Housing for the last joint of a robot arm. Datum: the wrist centre, z along the tool axis, in mm.
- Bolts to the wrist body at z = 63: a Ø66 recess, 11.5 deep, with an O-ring in a step round its mouth, and four M4 threads at x ±30, y ±33.
- Holds a strain-wave set's fixed ring, Ø60 × 6.5, from z = 60, with twelve M3 screws on Ø54 from behind. An input flange of Ø60 lies behind the ring, at z = 55 to 60. A Ø43.2 cup turns ahead of it.
- Holds the outer ring of a crossed roller bearing, 30 × 55 × 10, from z = 93. A cap with six M3 screws on Ø64.5 clamps it and seals on an O-ring.
- Ring and bearing must share one axis closely.
- Load: 10 kg at z = 230, 80 off the axis, and 34 N m of torque at peak.
- Swings between fork cheeks 84 apart in x. A round notch on the +x side at y = 0, of 2.5 radius and 1.5 deep, faces one in the cheek when this swing is at zero.
- Grease can be added from outside. IP54.
- 400 a year.

Gear ring and bearing must line up, so I turn both seats in one piece of 6061 bar and then mill the flange. The ring's bore has only 0.01 mm of play, and it also takes the input flange.

The body is a Ø72 tube round a 46 mm room, which leaves the turning cup at least 1.4 mm all round. The load's static moment at the bearing is about 98 N × √(0.13² + 0.08²) m = 15 N m, under 1 MPa in the tube, so the threads in its end set the wall.

The front face lies at z = 102.8, so the bearing stands 0.2 mm out and the cap clamps it firmly. A shallow step round the bearing takes the O-ring.

The mounting flange is 8 mm thick and 74 × 80 mm, which leaves 5 mm to each cheek. A Ø66 spigot centres it. Four M4 screws at 44.6 mm radius, with about 4 kN each, hold 107 N m by friction. An M8 × 1 hole in the side takes a taper grease plug.

CAD program (FreeCAD, mm):

```python
"""Wrist nose, with z along the tool axis."""

import math
import FreeCAD as App
import Part
from FreeCAD import Vector

UP, DOWN = Vector(0, 0, 1), Vector(0, 0, -1)


def ring(d, count, z, start=0):
    angles = [math.radians(start + 360 * k / count) for k in range(count)]
    return [Vector(d / 2 * math.cos(a), d / 2 * math.sin(a), z) for a in angles]


def corners(x, y, z):
    return [Vector(x, y, z), Vector(-x, y, z), Vector(-x, -y, z), Vector(x, -y, z)]


PITCH = {3: 0.5, 4: 0.7}
CLEAR = {3: 3.4, 4: 4.5}

LEAD_IN, FIT = 0.5, 0.04  # chamfer of bores and spigots; play of a pilot on the diameter
CLOSE_FIT = 0.01  # play of the pilots that centre the J6 strain wave set
MARK_W = 5
SMALL_PLUG_D = 8
SMALL_GROOVE = (2, 1.15)
SPLINE_D = 60
SPLINE_W = 6.5
SPLINE_PCD = 54
CROSSED_ROLLER = (30, 55, 10)
HUB_Y = 37
BLOCK_X = (49.5, 63)
BLOCK_H = 80
BLOCK_ROUND = 6
INPUT_RECESS = (66, 51.5)
SPLINE_X = BLOCK_X[1] - 3  # the set lies back in the nose's spigot, which leaves room between its cup and the bearing
INPUT_COVER_T, NOSE_D, NOSE_PLATE_T, ROLLER_X, CUP_ROOM = 5, 72, 8, 93, 46
SEAL_CAP_T = 3
SEAL_CAP_GAP = 0.2
SEAL_CAP_X = ROLLER_X + CROSSED_ROLLER[2]
CAP_RING = CROSSED_ROLLER[1]
CUP_PLUG_X = 85


def bore(places, into, d, depth):
    """A round hole from each place, along into."""
    return [Part.makeCylinder(d / 2, depth, place, into) for place in places]


def tap(places, into, d, length, grip):
    """The tapped holes of a set of screws; grip is what they clamp."""
    thread = math.ceil(length - grip + 1.5 * PITCH[d])
    drilled = thread + math.ceil(2.5 * PITCH[d])
    return bore(places, into, d, thread) + bore(places, into, d - PITCH[d], drilled)


def chamfered(profile):
    """A turned piece's half section as points; a corner (r, z, c) is broken by c."""
    points = []
    for before, corner, after in zip(profile[-1:] + profile[:-1], profile, profile[1:] + profile[:1]):
        here = Vector(corner[0], 0, corner[1])
        if len(corner) > 2:
            for other in (before, after):
                way = Vector(other[0], 0, other[1]) - here
                points.append(here + way * (corner[2] / way.Length))
        else:
            points.append(here)
    return points


def half_section(profile):
    points = chamfered(profile)
    return Part.Face(Part.makePolygon(points + points[:1]))


NOSE_START, NOSE_END, NOSE_BLANK = SPLINE_X - 4, SEAL_CAP_X - SEAL_CAP_GAP, 106
CAP_RING_X = SEAL_CAP_X - SMALL_GROOVE[1]
WRIST_NOSE_PROFILE = [
    ((SPLINE_D + CLOSE_FIT) / 2, NOSE_START, LEAD_IN),
    ((INPUT_RECESS[0] - FIT) / 2, NOSE_START, LEAD_IN),
    ((INPUT_RECESS[0] - FIT) / 2, BLOCK_X[1]),
    (NOSE_BLANK / 2, BLOCK_X[1]),
    (NOSE_BLANK / 2, BLOCK_X[1] + NOSE_PLATE_T),
    (NOSE_D / 2, BLOCK_X[1] + NOSE_PLATE_T),
    (NOSE_D / 2, NOSE_END, 0.3),
    (CAP_RING / 2 + SMALL_GROOVE[0], NOSE_END),
    (CAP_RING / 2 + SMALL_GROOVE[0], CAP_RING_X),
    (CROSSED_ROLLER[1] / 2, CAP_RING_X, 0.3),
    (CROSSED_ROLLER[1] / 2, ROLLER_X),
    (CUP_ROOM / 2, ROLLER_X),
    (CUP_ROOM / 2, SPLINE_X + SPLINE_W, 0.3),
    ((SPLINE_D + CLOSE_FIT) / 2, SPLINE_X + SPLINE_W),
]


def nose_flange():
    block = Part.makeBox(2 * HUB_Y, BLOCK_H, NOSE_END + 1, Vector(-HUB_Y, -BLOCK_H / 2, 0))
    return block.makeFillet(BLOCK_ROUND, [e for e in block.Edges if e.BoundBox.ZLength > 1])


nose = half_section(WRIST_NOSE_PROFILE).revolve(Vector(0, 0, 0), UP, 360)
nose = nose.common(nose_flange())

# nose screws
holes = bore(corners(30, 33, BLOCK_X[1] - 0.5), UP, CLEAR[4], NOSE_PLATE_T + 1)
# spline screws
holes += tap(ring(SPLINE_PCD, 12, SPLINE_X + SPLINE_W), UP, 3, 18, INPUT_COVER_T + SPLINE_W)
# seal cap screws
holes += tap(ring(64.5, 6, NOSE_END, 30), DOWN, 3, 8, SEAL_CAP_T + SEAL_CAP_GAP)
# cup plug
holes += bore([Vector(0, -NOSE_D / 2 - 1, CUP_PLUG_X)], Vector(0, 1, 0), SMALL_PLUG_D, (NOSE_D - CUP_ROOM) / 2 + 2)
# zero notch, open to the flange's side
holes += bore([Vector(HUB_Y + 1, 0, BLOCK_X[1])], UP, MARK_W, NOSE_PLATE_T + 0.3)

result = nose.cut(holes)
Part.show(result)
```
